Each corner of the folding quadcopter's roof needs a cover over the arm's pivot. It hides the screw hole and closes an opening in the roof, and it is part of the seasonal colour set.

Take the fold axis as origin, with x outward along the body's diagonal and z = 0 at the ground. The roof is a dome of 110 radius, its centre on the body's axis 23.05 inward, its top at z = 23.1. It will be recessed 0.4 to your outline. On the axis is a 1.0 hole, in which a screw's tip reaches up to z = 18.9. From x = 2.8 outward the roof is open, 5.0 wide. The corner ends about 5.5 out. The cap stays still while the arm turns beneath it, so nothing may reach below z = 18.7 there. 800,000 a year, one shape for all corners.

The dome is the same at every corner, so one shape serves all four. The cap is a shield from 2.2 inside the axis to 5.0 outside. At its broad end it is 5.2 wide, 0.1 more than the opening on each side.

It is moulded in glossy ABS, which bonds to the shell with solvent. The plate follows the dome and is 1 thick, 0.4 in the recess and 0.6 above it, with a rounded top edge. The inner part rests on the roof, and the outer 2.2 spans the opening unsupported, which is acceptable for a cover that carries no load.

A 0.95 peg on the axis locates it in the 1.0 hole. The peg ends at z = 19.4, so it clears the screw's tip by 0.5. The shield's shape keeps it from being glued in the wrong way round.

The part in build123d (millimetres):

```python
"""Corner cap."""

import functools
import math
from build123d import *

HINGE = 16.3  # the four fold axes stand at x, y = +-HINGE
DRAFT = 1
GAP = 0.1
CROWN_Z, CROWN_R = 23.1, 110  # the top is part of a sphere
BEVEL_Z = 17.5
TRIM_SINK, TRIM_LIFT, TRIM_EDGE = 0.4, 0.6, 0.4
CAP_IN, CAP_OUT, CAP_WIDE, CAP_NARROW = -2.2, 5, 2.6, 1.45  # along the diagonal from the fold axis; half widths
CAP_PEG_Z = 19.4
PEG_PLAY = 0.05
PILOT_TAPER = 0.1
PILOT_D = 1.1
DIAGONAL = math.hypot(HINGE, HINGE)
ON_BASE = (Align.CENTER, Align.CENTER, Align.MIN)


def crown_at(x, y=0):
    return CROWN_Z - CROWN_R + math.sqrt(CROWN_R**2 - x * x - y * y)


def upward(sketch):
    face = sketch.face()
    return face if face.normal_at().Z > 0 else -face


def prism(face, z0, z1, draft=0):
    """The face, lying at z0, drawn to z1; it narrows that way by the draft."""
    solid = Solid.extrude(Pos(0, 0, z0) * face, (0, 0, z1 - z0))
    walls = solid.faces().sort_by(Axis.Z)[1:-1]
    return solid.draft(walls, Plane((0, 0, z0), z_dir=(0, 0, z1 - z0)), draft) if draft else solid


@functools.cache
def crown(lift=0, x=0):
    """All that lies under the body's top, raised by lift; x is where the body's middle lies."""
    with BuildPart() as ball:
        with Locations((x, 0, CROWN_Z - CROWN_R)):
            Sphere(CROWN_R + lift, rotation=(0, 90, 0))
    return ball.part


def crowned(face, z, lift, edge=0, draft=DRAFT, x=0):
    """The face drawn up from z to the crown, with a rounded top edge."""
    with BuildPart() as mound:
        add(prism(face, z, CROWN_Z + 2, draft))
        add(crown(lift, x), mode=Mode.INTERSECT)
        if edge:
            fillet(mound.faces().filter_by(GeomType.SPHERE).edges(), edge)
    return mound.part


def cap_outline(grow=0):
    """A shield; the fold axis is z, and x runs outward."""
    wide, narrow, shoulder = CAP_WIDE + grow, CAP_NARROW + grow, math.sqrt(CAP_OUT**2 - CAP_WIDE**2) + grow
    with BuildSketch() as sketch:
        with BuildLine():
            ThreePointArc((shoulder, -wide), (CAP_OUT + grow, 0), (shoulder, wide))
            for way in (1, -1):
                ThreePointArc((shoulder, way * wide), (1, way * (wide - 0.2)), (CAP_IN - grow, way * narrow))
            Line((CAP_IN - grow, narrow), (CAP_IN - grow, -narrow))
        make_face()
        fillet([v for v in sketch.vertices() if v.X < 0], 1.2 + grow)
        fillet([v for v in sketch.vertices() if v.X > CAP_OUT / 2], 0.6 + grow)
    return upward(sketch.sketch)


def trim_plate(face, x=0):
    with BuildPart() as plate:
        add(crowned(face, BEVEL_Z, TRIM_LIFT, TRIM_EDGE, draft=0, x=x))
        add(crown(-TRIM_SINK, x), mode=Mode.SUBTRACT)
    return plate.part


@functools.cache
def make_corner_cap():
    with BuildPart() as cap:
        add(trim_plate(cap_outline(), -DIAGONAL))
        with Locations((0, 0, CAP_PEG_Z)):
            Cylinder((PILOT_D - PILOT_TAPER - PEG_PLAY) / 2, crown_at(HINGE, HINGE) - CAP_PEG_Z, align=ON_BASE)
        chamfer(cap.faces().filter_by(Axis.Z).edges(), 2 * GAP)
    return cap.part


result = make_corner_cap()
```
